- The upper face of a robot's head, in front of its sensors; it must read as a face with two eyes.
- Origin on the nod axis in the head's middle, head level; x right, y forward, z up, in mm.
- Lamps, 19 across, form the eyes at x = ±26, z = 20.5; their fronts are at y = 70.
- Between them a camera lens, 14 across, ends at y = 63.5.
- Distance sensor at z = 34.8: board 25 x 10.7, front at y = 60.6, with screw heads at x = ±10 up to y = 62.6. It needs a clear 35° cone.
- Skull: 2.8 under the head's common surface, with M2 threads in bosses 2.5 under it at about (0,36,61) and (±47,21,12).
- The jaw cover begins at z = -9 in the middle, the crown cover at y = 31 on top. At the sides the ears' front edges run from about y = 19 at z = 4 up to y = 15 at z = 12.
- No load but handling. Two a year.

Four openings must line up with lamps and sensors that are fixed to the skull, not to this cover. The lamps' holes are therefore 20 mm, 0.5 mm clear all round. A collar 22 mm across surrounds each one and flares into the cheek. The lamps stand 4 mm out of the collars, and this makes the eyes. Below and towards the nose the face lies further forward than the collar's front: there the collar is lost in it, and the lamp stands out by as little as about 0.6 mm.

The camera looks through a 12.6 mm hole with a rounded rim. The distance sensor gets a window of 7.2 x 5 mm. It lies so close behind the face that this small opening clears its cone. The price is a pocket in the back of the cover for its board, with two deeper ones for its screw heads.

A raised forehead panel, sunk temples and a low brow are modelled into the skin. The forehead has two 9 mm holes as well.

The wall is 2 mm, less at the temples and over the sensor's pockets, and more at the raised places, with three screws on pads. White PLA, printed upright on the lower edge, makes such a free surface without a mould.

The part in CadQuery (millimetres):

```python
"""Face cover."""

import math
import cadquery as cq

WALL = 2
EDGE_R, LIP_R = 0.8, 0.5  # round the cover's edge, the collars, the camera's and the forehead holes, and the lip of the distance sensor's window
HEAD_SEAT = 1.2  # floor of the screw heads' counterbores
BOSS_SEAT = 2.5  # where a cover's pad meets the structure's boss
PAD_D = 5.6
CLEARANCE = {2: 2.4, 2.5: 2.9, 3: 3.4}
COUNTERBORE = {2: 4.3, 3: 6.2}
PLAY = 0.3  # a side, round what is pushed into a printed pocket
WIDE_PLAY = 0.5  # where two prints' tolerances add up
BOARD = 1.6
HEAD_ROWS = [  # about the nod axis, with the head level
    (-44, 6, 66, 56, 2.2, 2.3, 61), (-42, 21, 70, 31, 2.2, 2.4, 46), (-33, 35, 73.5, -2, 2.2, 2.6, 28), (-17, 42.5, 77, -34, 2.4, 2.9, 11.5),
    (1, 47, 75.5, -50, 2.6, 2.9, 2), (21, 47.5, 69, -54, 2.8, 2.7, 2.5), (39, 45, 62.5, -48, 3.1, 2.6, 5), (53, 40.5, 47.5, -31, 3.2, 2.6, 9.5),
    (62, 28.5, 33.5, -9, 3.2, 2.7, 14), (64, 6, 20.5, 10.5, 2.7, 2.6, 15.5)]
FACE_LINE = [(0, 77, -7.3), (17, 75.5, -7.3), (31.5, 65, -6.8), (40.5, 49, -4.7), (44, 36, -2.2), (45.5, 27, 1), (46.5, 21, 6), (47, 14, 16.5, 3), (46.5, 21.5, 22), (45.5, 27.5, 28.5),
             (44, 31.5, 37), (41.5, 32.5, 46), (37.5, 32, 54), (30, 31.5, 60), (16, 32, 62), (0, 32, 62.5)]
FACE_SCREWS = [(0, 36.5, 61), (47, 21, 12)]
EYE_X = 26
EYE_Z = 20.5
LAMP_D = 19
COLLAR_D, COLLAR_FRONT, COLLAR_FOOT, COLLAR_HEIGHT = 22, 66, 29, 16  # it flares into the cheek
CAMERA_HOLE, RANGER_WINDOW, RANGER_Z = 12.6, (7.2, 5), 34.8
FOREHEAD_HOLE, FOREHEAD_HOLE_AXIS, FOREHEAD_HOLE_D = (25.5, 51, 47.5), (0.2, 0.95, 0.25), 9
BULKHEAD_Y = 36
RANGER_Y = 59
RANGER_BOARD = (25, 10.7)
RANGER_HOLES = [(-10, 0), (10, 0)]
RANGER_ROOM = 2.4  # over the board, which lies so close behind the face that the sensor's 35 degree cones clear its window


def faired(rows, steps):
    """More rows between the given ones, on a smooth curve through them."""
    poles = list(rows)
    for _ in range(20):
        for i in range(1, len(rows) - 1):
            poles[i] = [(6 * v - a - b) / 4 for v, a, b in zip(rows[i], poles[i - 1], poles[i + 1])]
    return [[(1 - t) * a + t * b + t * (1 - t) * ((2 - t) * (p - a) + (1 + t) * (q - b)) for a, b, p, q in zip(rows[i], rows[i + 1], poles[i], poles[i + 1])]
            for i in range(len(rows) - 1) for t in (k / steps for k in range(steps))] + [rows[-1]]


def quadrant(z, half, end, fullness, mid, count):
    """Points of a quarter section, from the widest line round to the centre plane."""
    swell = 3 / (2 + math.cos(math.pi / 2 / count))
    turns = [(math.cos(k * math.pi / 2 / count), math.sin(k * math.pi / 2 / count)) for k in range(count + 1)]
    return [(half * c * r, mid + (end - mid) * s * r, z) for c, s in turns for r in [swell * (abs(c) ** fullness + s ** fullness) ** (-1 / fullness)]]


def both_sides(half):
    """A closed ring from its right half, which starts and ends on the centre plane."""
    return [*half, *((-x, *rest) for x, *rest in half[-2:0:-1])]


def closed_curve(poles):
    """A smooth closed curve along the points: the uniform cubic B-spline with these poles."""
    count = len(poles)
    knots = [(a + b * 4 + c) * (1 / 6) for a, b, c in zip(poles, poles[1:] + poles[:1], poles[2:] + poles[:2])]
    tangents = [(poles[2] - poles[0]) * 0.5] + [None] * (count - 1)
    edge = cq.Edge.makeSpline(knots, tangents=tangents, periodic=True, parameters=[float(k) for k in range(count + 1)], scale=False)
    return cq.Wire.assembleEdges([edge])


def lofted(rings, depth):
    """The solid through the rings of points, its surface moved inward by depth (a size, or a function of the point)."""
    sections = []
    for k, ring in enumerate(rings):
        below, above, moved = rings[max(k - 1, 0)], rings[min(k + 1, len(rings) - 1)], []
        for i, p in enumerate(ring):
            along = (p - ring[i - 1]).normalized() + (ring[(i + 1) % len(ring)] - p).normalized()
            inward = (depth(p) if callable(depth) else depth) * 2 / along.Length
            moved.append(p - along.cross(above[i] - below[i]).normalized() * inward)
        if k in (0, len(rings) - 1):
            level = sum(p.z for p in moved) / len(moved)
            moved = [cq.Vector(p.x, p.y, level) for p in moved]
        sections.append(closed_curve(moved))
    return cq.Solid.makeLoft(sections)


def rounded_body(rows, depth=0, steps=3, count=8):
    halves = [quadrant(z, half, back, rear, mid, count)[::-1] + quadrant(z, half, front, fore, mid, count)[1:] for z, half, front, back, fore, rear, mid in faired(rows, steps)]
    return lofted([[cq.Vector(*p) for p in both_sides(half)] for half in halves], depth)


def face_relief(p):
    """How far the face lies under the plain skin: a raised panel up the forehead, sunk temples, a brow and a low swell round each eye."""
    def ramp(v, start, end):
        t = min(max((v - start) / (end - start), 0), 1)
        return t * t * (3 - 2 * t)
    x, from_eye = abs(p.x), math.hypot(abs(p.x) - EYE_X, p.z - EYE_Z)
    forehead = ramp(p.z, 28, 40) * ramp(p.y, 39, 46)
    panel, temple = ramp(x, 18, 11), ramp(x, 11, 18) * ramp(x, 38, 28) * ramp(from_eye, 17, 23)
    brow = ramp(from_eye, 13, 18) * ramp(from_eye, 27, 18) * ramp(x, 22, 34) * ramp(p.z, 10, 24)
    return forehead * (0.5 * temple - 1.3 * panel) + ramp(p.y, 38, 46) * (-1.2 * brow - 0.9 * ramp(x, 24, 36) * ramp(from_eye, 24, 14))


def wedge(line, axis, reach=170, steps=8):
    """All that lies within a cover's outline as seen from the origin, so that the cover's edge stands square to its skin."""
    axis, points = cq.Vector(*axis).normalized(), [cq.Vector(*p[:3]) for p in line]

    def leg(i, j):
        j %= len(line)
        own, other = (min(line[k][3] / (points[j] - points[i]).Length, 0.5) if len(line[k]) > 3 else None for k in (i, j))
        return points[i] + (points[j] - points[i]) * (own or 1 - (other or 0.5))

    def arc(start, corner, end, far):
        """The rounded corner, projected from the origin onto the plane this far along the axis."""
        def slope(p, along):
            depth = p.dot(axis)
            return (along * depth - p * along.dot(axis)) * (2 * far / depth ** 2)
        turns = [k / steps for k in range(steps + 1)]
        curve = [start * (1 - t) ** 2 + corner * (2 * t * (1 - t)) + end * t ** 2 for t in turns]
        return cq.Edge.makeSpline([p * (far / p.dot(axis)) for p in curve], tangents=[slope(start, corner - start), slope(end, end - corner)],
                                  parameters=turns, scale=False)

    inner, outer = ([arc(leg(i, i - 1), p, leg(i, i + 1), far) for i, p in enumerate(points)] for far in (reach / 50, reach))
    flanks = [cq.Face.makeRuledSurface(a, b) for a, b in zip(inner, outer)]
    ends = [cq.Face.makeFromWires(cq.Wire.assembleEdges(edges)) for edges in (inner, outer)]
    return cq.Solid.makeSolid(cq.Shell.makeShell(flanks + ends))


def seat(skin, point):
    """The place on the skin nearest to the point, with z outward."""
    def gap(p):
        return face.distance(cq.Vertex.makeVertex(p.x, p.y, p.z))
    point = cq.Vector(*point)
    face = min(skin.Faces(), key=lambda f: f.distance(cq.Vertex.makeVertex(point.x, point.y, point.z)))
    normal = face.normalAt(point)
    at = min((point - normal * gap(point), point + normal * gap(point)), key=gap)
    return cq.Plane(at, normal=normal)


def seats(skin, points, sides=(1, -1)):
    return [seat(skin, (side * x, y, z)) for x, y, z in points for side in (sides if x else (1,))]


def outer_skin(cover):
    """The outer one of the cover's two largest faces."""
    return max(sorted(cover.faces().vals(), key=lambda f: f.Area())[-2:], key=lambda f: f.Center().y)


FORWARD = cq.Plane((0, 0, 0), xDir=(-1, 0, 0), normal=(0, 1, 0))  # on it y is up and z points out of the face

# a collar round a lamp, its front at the origin and facing +y
spread = (COLLAR_FOOT - COLLAR_D) / 2
flare_r = (spread ** 2 + COLLAR_HEIGHT ** 2) / (2 * spread)
flare_x = COLLAR_D / 2 + flare_r
round_x = flare_x - math.sqrt((flare_r + EDGE_R) ** 2 - EDGE_R ** 2)
share = flare_r / (flare_r + EDGE_R)
collar = (
    cq.Workplane("XY")
    .moveTo(0, -COLLAR_HEIGHT)
    .lineTo(0, 0)
    .lineTo(round_x, 0)
    .tangentArcPoint((flare_x + (round_x - flare_x) * share, -EDGE_R * share), relative=False)
    .tangentArcPoint((COLLAR_FOOT / 2, -COLLAR_HEIGHT), relative=False)
    .close()
    .revolve(360, (0, 0, 0), (0, 1, 0))
)

# the solid under the cover, with the cover's outer edge rounded
cover = (
    cq.Workplane(obj=rounded_body(HEAD_ROWS, face_relief, 5, 16))
    .intersect(cq.Workplane(obj=wedge(both_sides(FACE_LINE), (0, 1, 0.6))))
    .faces(cq.selectors.AreaNthSelector(-1))
    .edges()
    .fillet(EDGE_R)
)
for x in (-EYE_X, EYE_X):
    cover = cover.union(collar.translate((x, COLLAR_FRONT, EYE_Z)))
cover = cover.cut(cq.Workplane(obj=rounded_body(HEAD_ROWS, WALL)))

bulkhead = cq.Workplane(FORWARD).workplane(offset=BULKHEAD_Y)
lamp_holes = bulkhead.pushPoints([(-EYE_X, EYE_Z), (EYE_X, EYE_Z)]).circle(LAMP_D / 2 + WIDE_PLAY).extrude(50)
cover = cover.cut(lamp_holes)
bulkhead = cq.Workplane(FORWARD).workplane(offset=BULKHEAD_Y)
cover = cover.cut(bulkhead.center(0, EYE_Z).circle(CAMERA_HOLE / 2).extrude(50))
bulkhead = cq.Workplane(FORWARD).workplane(offset=BULKHEAD_Y)
cover = cover.cut(bulkhead.center(0, RANGER_Z).rect(*RANGER_WINDOW).extrude(50).edges("|Y").fillet(0.5))

# room for the distance sensor's board and its screws' heads
ranger = cq.Plane((0, RANGER_Y, RANGER_Z), xDir=(-1, 0, 0), normal=(0, 1, 0))
cover = cover.cut(cq.Workplane(ranger).rect(*(size + 2 * WIDE_PLAY for size in RANGER_BOARD)).extrude(BOARD + PLAY))
cover = cover.cut(cq.Workplane(ranger).pushPoints(RANGER_HOLES).circle(COUNTERBORE[2] / 2 + PLAY).extrude(BOARD + RANGER_ROOM))

forehead_hole = cq.Workplane(cq.Plane(FOREHEAD_HOLE, normal=FOREHEAD_HOLE_AXIS)).circle(FOREHEAD_HOLE_D / 2).extrude(8, both=True)
cover = cover.cut(forehead_hole).cut(forehead_hole.mirror("YZ"))

rims = [w for w in outer_skin(cover).innerWires() if math.pi * FOREHEAD_HOLE_D < w.Length() < math.pi * LAMP_D]  # of the forehead holes and the camera's
cover = cover.newObject([e for w in rims for e in w.Edges()]).fillet(EDGE_R)
sensor = cq.Vertex.makeVertex(0, RANGER_Y, RANGER_Z)
lip = min(outer_skin(cover).innerWires(), key=lambda w: w.distance(sensor))
cover = cover.newObject(lip.Edges()).fillet(LIP_R)

# a pad behind, a clearance hole and a counterbore for each M2 screw
for place in seats(rounded_body(HEAD_ROWS), FACE_SCREWS):
    pad = cq.Workplane(place).workplane(offset=-BOSS_SEAT).circle(PAD_D / 2).extrude(BOSS_SEAT - HEAD_SEAT)
    hole = cq.Workplane(place).workplane(offset=-BOSS_SEAT).circle(CLEARANCE[2] / 2).extrude(6, both=True)
    counterbore = cq.Workplane(place).workplane(offset=-HEAD_SEAT).circle(COUNTERBORE[2] / 2).extrude(8)
    cover = cover.union(pad).cut(hole).cut(counterbore)

result = cover
```
